On our balancing manipulator, a fork on top of the mast holds the lifting arms. Please design the plate between mast and fork. Take the centre of its top face as datum, with x along the arms.

- Below: the mast tube, 140 mm outside with a 5 mm wall, centred. It is an air reservoir at up to 0.8 MPa, and your plate is its roof.
- Above: two uprights, 10 mm thick and 160 mm wide along x, with inner faces at y = ±110.
- Outside the uprights stand plastic covers, 170 mm wide, reaching y = ±168.
- A brake foot, 10 mm thick, is held by two M10 × 25 bolts at x = ±68, y = 68. It must come off in service.

Each upright brings 1.2 kN m in its own plane. With the load out to one side, one upright pulls up with 11 kN and the other presses down with 4 kN. Indoors, 300 a year.

The plate has to spread two uprights onto a much narrower tube and keep air in. I make it from 20 mm S235, laser cut, drilled and tapped, then welded to tube and uprights.

The uprights stand outside the tube, so the plate works between them. An 11 kN pull acts 45 mm beyond the tube's edge, where the two bolt holes leave 150 mm of the plate's width: 495 N m / 10,000 mm³ = 50 MPa. The in-plane moment twists the 170 × 20 mm section at about 57 MPa, and at the bolt holes, if the 126 mm between them take it all, at about 79 MPa. Air pressure adds about 10 MPa at most.

The outline is 170 × 336 mm with 8 mm corners, so it ends flush with the covers. There is no opening in the middle, as this is the reservoir's roof. The two M10 threads run right through the plate. Their centres lie 96 mm from the axis and the tube ends at 70 mm, so they cannot leak.

CAD program (CadQuery, mm):

```python
"""Fork base. The origin is the centre of its underside; the brief's datum, the centre of the top face, lies at z = 20."""

import cadquery as cq

FORK_BASE_T = 20
FORK_BASE_W = 170
FORK_BASE_L = 336
COVER_R = 8
BRAKE_BOLT_X = 68
BRAKE_BOLT_Y = 68

BRAKE_BOLTS = [(way * BRAKE_BOLT_X, BRAKE_BOLT_Y) for way in (-1, 1)]

result = (
    cq.Workplane("XY")
    .box(FORK_BASE_W, FORK_BASE_L, FORK_BASE_T, centered=(True, True, False))
    .edges("|Z")
    .fillet(COVER_R)
    .faces(">Z")
    .workplane(origin=(0, 0, FORK_BASE_T))
    .pushPoints(BRAKE_BOLTS)
    .hole(10)
)
```
